A small drone camera needs a ring that holds its cover glass and centres the lens. Heights are from the camera's front face, outward positive, in mm.

- The face has a 10.1 hole through a 1.2 wall. The camera module's square body begins at -4.5.
- The lens barrel is 7.94 across and ends at +0.5. It must be centred, and must not touch the glass.
- Cover glass: 11.8 across, 0.5 thick, bonded. Its front must not stand proud.
- The view is 83° wide.
- The camera tilts about an axis 8.2 behind the face, and nothing may pass 12 from that axis.
- It leads the aircraft, so it meets knocks and grit.
- Make 50,000 a year.

The glass, barrel and housing hole must share one axis, and the rim round the glass is thin and exposed. A ring turned from 6061-T6 bar and anodised meets both needs.

A 10 mm spigot, 2 mm long, enters the housing with 0.1 mm of play and stays well clear of the module's body. The 8 mm bore takes the barrel with 0.06 mm of play.

The glass rests on a shoulder 0.7 mm up, so it clears the barrel by 0.2 mm. Its recess is 12.1 mm across and 0.6 mm deep, which leaves the glass 0.1 mm below the rim.

The ring is 14.6 mm across and 1.3 mm high. A 0.9 mm bevel on its outer edge keeps the corner 11.5 mm from the tilt axis and leaves a lip 0.35 mm wide round the recess.

The part in CadQuery (millimetres):

```python
"""Lens ring. The back of its flange lies on z = 0, the camera's front face; the spigot reaches below."""

import cadquery as cq

RING_D = 14.6
RING_H = 1.3
RING_SPIGOT = (10, 2)
WINDOW_D = 11.8
LENS_D = 8
RING_BEVEL, WINDOW_SEAT, WINDOW_PLAY = 0.9, 0.7, 0.3

(spigot, depth), bore, recess = RING_SPIGOT, LENS_D / 2, (WINDOW_D + WINDOW_PLAY) / 2

result = (
    cq.Workplane("XZ")
    .polyline(
        [
            (bore, -depth),
            (spigot / 2, -depth),
            (spigot / 2, 0),
            (RING_D / 2, 0),
            (RING_D / 2, RING_H - RING_BEVEL),
            (RING_D / 2 - RING_BEVEL, RING_H),
            (recess, RING_H),
            (recess, WINDOW_SEAT),
            (bore, WINDOW_SEAT),
        ]
    )
    .close()
    .revolve(360, (0, 0, 0), (0, 1, 0))
)
```
